- Job: a buffer on the front of a solvent cabinet. A steel cart with a 300 kg drum is pushed against a row of three by hand, and may slide sideways while it is lined up.
- Mounting face: upright 2 mm stainless sheet, backed by a 4 mm steel strip that runs from 163 to 253 mm above the floor.
- The cart's flat steel bumper covers 160 to 260 mm above the floor. No metal may touch it.
- Neighbouring buffers are 235 mm apart, centre to centre.
- Take 500 N on a single buffer as the worst push.
- Splashes of NMP solvent; worn buffers are replaced from the front.
- 240 a year.

Sliding steel calls for a tough, slippery face, and NMP rules out many rubbers. UHMW-PE suits both. It is milled from plate, since a mould wouldn't pay for so simple a block.

The pad is 32 wide, 105 high and 12 thick, so it covers the bumper's whole height when centred at 208. A push of 500 N over that face is under 0.2 MPa.

Three M5 screws at 35 mm pitch fall between 173 and 243 above the floor, which keeps them at least 10 mm inside the backing strip. Their counterbores are 11 across and 6 deep. A cap head is 5 high, so it lies 1 mm below the face and the bumper meets only plastic. The other 6 mm of pad is clamped under the heads. The four corners of its outline have a 2 mm radius.

CAD program (OpenSCAD, mm):

```openscad
// Dock pad. Its back lies on z = 0 and its face looks toward +z; y is up, and y = 0 is 208 above the floor.

$fn = 96;

PAD_T = 12;
PAD_SCREWS = [-35, 0, 35];
eps = 0.01;

module holes(d, places, z0 = -20, z1 = 20) {
    for (p = places)
        translate([p[0], p[1], z0])
            cylinder(d = d, h = z1 - z0);
}

module slab(w, h, z0, z1, r) {
    translate([0, 0, z0])
        linear_extrude(z1 - z0)
            offset(r)
                square([w - 2 * r, h - 2 * r], center = true);
}

module dock_pad() {
    difference() {
        slab(32, 105, 0, PAD_T, 2);
        holes(5.5, [for (z = PAD_SCREWS) [0, z]]);
        holes(11, [for (z = PAD_SCREWS) [0, z]], PAD_T / 2, PAD_T + eps);
    }
}

dock_pad();
```
